- Carries a free track wheel out from the frame and lets the track be tightened.
- Datum: outer face of the frame's ear, with distances outward.
- The ear is 2 thick, with a level slot 15 x 6.2. The axle must slide 5 mm in it and not turn while its screw is tightened.
- From inside come an M4 x 10 screw and a 16 x 1.2 washer.
- Two ball bearings, bore 4, inner ring 4.8 outside. The rings' outermost faces are at 15.4 and 37.6.
- An M2 x 5 screw with a 5 mm collar closes the end and must leave 0.3 end play.
- Screw heads on the wheel turn from 13 outward, no nearer the axis than 5.75.
- Load: 22 N across the axle at 36.
- 6,000 a year, for dry indoor use.

I turn this from stainless steel 303, which cuts freely and needs no coating on the bearing fit.

The foot is 10 mm in diameter. That clears the turning screw heads by 0.75 mm and overlaps the slot by 1.9 mm above and below, so the screw clamps the foot against the ear. Two milled flats, 6 mm apart, make a tongue that slides in the slot and resists the screw's torque. The tongue is 1.6 mm long, short of the 2 mm sheet, so the washer cannot bottom on it.

A 4.8 mm step, 0.6 mm long, touches only the bearing's inner ring. Beyond it the spindle is 4 f7, a slip fit. At the step the moment is 22 x 20.6 = 453 N mm, or 73 MPa. The spindle ends at 37.9 mm, and the collar seats there with the 0.3 mm of play.

CAD program (CadQuery, mm):

```python
"""Stub axle. z = 0 is the face that bears on the ear."""

from math import radians, tan
import cadquery as cq

SHEET = 2
TRACK_Y = 50
IDLER_Y = TRACK_Y + 9.5
DECK_W = 79
BEND_R = 2
EAR_Y = DECK_W / 2 + BEND_R  # inner face
IDLER_PILLAR_L = 17
TAP_DRILL = {2: 1.6, 3: 2.5, 4: 3.3}
DRILL_POINT, MOUTH = 118, 0.15
EDGE = 0.4
BEARING_BORE = 4
BEARING_FLANGE_W = 0.6
BEARING_RING_D = 4.8
IDLER_W = IDLER_PILLAR_L + 2 * SHEET
AXLE_D, AXLE_STEP_D, AXLE_STEP_L = 10, BEARING_RING_D, 0.6  # the step bears on the inner ring only
SPINDLE_D, END_PLAY = BEARING_BORE - 0.01, 0.3  # the upper limit of 4 f7
TONGUE_W, TONGUE_L, TONGUE_EDGE = 6, SHEET - 0.4, 0.3  # two flats in the ear's slot hold the axle against its screw's torque
AXLE_SHOULDER = IDLER_Y - BEARING_FLANGE_W - EAR_Y - SHEET
AXLE_L = AXLE_SHOULDER + IDLER_W + 2 * BEARING_FLANGE_W + END_PLAY
AXLE_THREAD_L, AXLE_DRILL_L = 9.8, 12
TIP_THREAD_L, TIP_DRILL_L = 5.8, 7.2


def point_depth(d):
    return d / 2 / tan(radians(DRILL_POINT / 2))


def tapped_hole(plane, d, thread_l, drill_l):
    """A blind thread that runs into the plane, with its tap drill and the drill's point."""
    drill = TAP_DRILL[d]
    hole = (
        cq.Workplane("XZ")
        .polyline([(0, 0), (0, -drill_l - point_depth(drill)), (drill / 2, -drill_l), (drill / 2, -thread_l), (d / 2, -thread_l), (d / 2, -MOUTH), (d / 2 + MOUTH, 0)])
        .close()
        .revolve(360, (0, 0, 0), (0, 1, 0))
    )
    return cq.Workplane(obj=hole.val().moved(plane.location))


foot = cq.Plane(origin=(0, 0, -TONGUE_L), xDir=(1, 0, 0), normal=(0, 0, -1))
tip = cq.Plane(origin=(0, 0, AXLE_L), xDir=(1, 0, 0), normal=(0, 0, 1))

side = TONGUE_W / 2
flat = (
    cq.Workplane("YZ")
    .polyline([(side, 0), (side, TONGUE_EDGE - TONGUE_L), (side - TONGUE_EDGE, -TONGUE_L), (AXLE_D, -TONGUE_L), (AXLE_D, 0)])
    .close()
    .extrude(AXLE_D, both=True)
)

axle = (
    cq.Workplane("XY", origin=(0, 0, -TONGUE_L))
    .circle(AXLE_D / 2)
    .extrude(TONGUE_L + AXLE_SHOULDER - AXLE_STEP_L)
    .edges("%CIRCLE")
    .chamfer(EDGE)
    .cut(flat)
    .cut(flat.mirror("XZ"))
    .union(cq.Workplane("XY").circle(AXLE_STEP_D / 2).extrude(AXLE_SHOULDER))
    .union(cq.Workplane("XY").circle(SPINDLE_D / 2).extrude(AXLE_L))  # slip fit in two MF74 bearings
    .faces(">Z")
    .edges()
    .chamfer(MOUTH)
    .cut(tapped_hole(foot, 4, AXLE_THREAD_L, AXLE_DRILL_L))
    .cut(tapped_hole(tip, 2, TIP_THREAD_L, TIP_DRILL_L))
)

result = axle
```
